Four idle wheels hold down the lower runs of a hull-cleaning robot's two rubber tracks, so that the tracks' outer lugs can reach a curved hull. Each wheel turns at up to 150 rpm on a fixed 10 mm stainless pin, 27 mm above the hull, and must keep the tips of the track's inner teeth 11.25 mm above it; the lugs end 10.1 mm below those tips. Along the pin, from the face of the inner collar, the track lies between 3.5 and 28.5 mm, and the outer stop is at 32.5 mm. The wheel also has to keep the track from wandering inward, in sea water and sand without grease, and bear 60 N when the robot is dragged over an edge; 2,000 a year.

Acetal runs on a stainless pin with water alone and hardly swells, so the wheel needs no separate bush. The drafted bore at first bears only on a short band in its middle: on 2 mm of the 10 mm pin, 60 N makes 3 MPa, which acetal stands. As the band wears wider, this falls toward the 0.2 MPa of the whole 31.8 mm hub.

The tread is 31.5 mm across: half of that below a 27 mm axis puts the tooth tips at 11.25 mm. One 45 mm flange on the inner side keeps the track from wandering inward. The lugs still stand 3.3 mm beyond it, so they meet the hull first.

The hub fills the 32.5 mm between the stops with 0.7 mm of play, which places the flange just inside the track's edge.

For even moulding the wheel is not solid. A thin rim and a hub stand on a 2.8 mm web, joined by six 2 mm ribs. The mould parts at the flange, and the 10.2 mm bore is cored from both ends, so its draft is shared and it is tightest in the middle.

The part in build123d (millimetres):

```python
"""Guide wheel. Its tread presses the track's lower run down, so that the lugs stand 3 mm beyond its flange.
z = 0 is the wheel's inner face, 0.3 mm outside the collar's face, and z runs outward; TRACK_X and GUIDE_X count from the robot's middle."""

import math
from build123d import *

DRAFT = 0.6
SLOPE = math.tan(math.radians(DRAFT))
AXLE_D = 10
TRACK_X = 164
TRACK_W = 25
GUIDE_D, GUIDE_TREAD, GUIDE_X, GUIDE_LONG = 45, 31.5, 160.8, 31.8


def turned(*profile):
    """A body of revolution about z, from (radius, z) corners."""
    with BuildPart() as body:
        with BuildSketch(Plane.XZ):
            with BuildLine():
                Polyline(*profile, close=True)
            make_face()
        revolve(axis=Axis.Z)
    return body.part


def post(d, root, tip):
    """A drafted boss or core pin along z: d across at its tip, wider at its root."""
    return turned((0, root), (d / 2 + abs(tip - root) * SLOPE, root), (d / 2, tip), (0, tip))


def pad(long, wide, root, tip, r=0):
    """A drafted block along z: long x wide at its root, smaller at its tip."""
    less = abs(tip - root) * SLOPE
    with BuildPart() as block:
        for z, off in ((root, 0), (tip, less)):
            with BuildSketch(Plane.XY.offset(z)):
                RectangleRounded(long - 2 * off, wide - 2 * off, r - off) if r else Rectangle(long - 2 * off, wide - 2 * off)
        loft(ruled=True)
    return block.part


tread, end = GUIDE_TREAD / 2, TRACK_X + TRACK_W - GUIDE_X
with BuildPart() as wheel:
    add(turned((0, 0), (GUIDE_D / 2, 0), (GUIDE_D / 2, 2), (tread + 0.15, 2.8), (tread - 0.2, end - 1), (tread - 0.8, end), (tread - 2.4, end), (tread - 2.85, 2.8),
               (7.9, 2.8), (7.6, GUIDE_LONG), (0, GUIDE_LONG)))
    with PolarLocations(10.5, 6):
        add(pad(7, 2, 2.8, end - 2))
    add([post(AXLE_D + 0.2, z, GUIDE_LONG / 2) for z in (0, GUIDE_LONG)], mode=Mode.SUBTRACT)

result = wheel.part
```
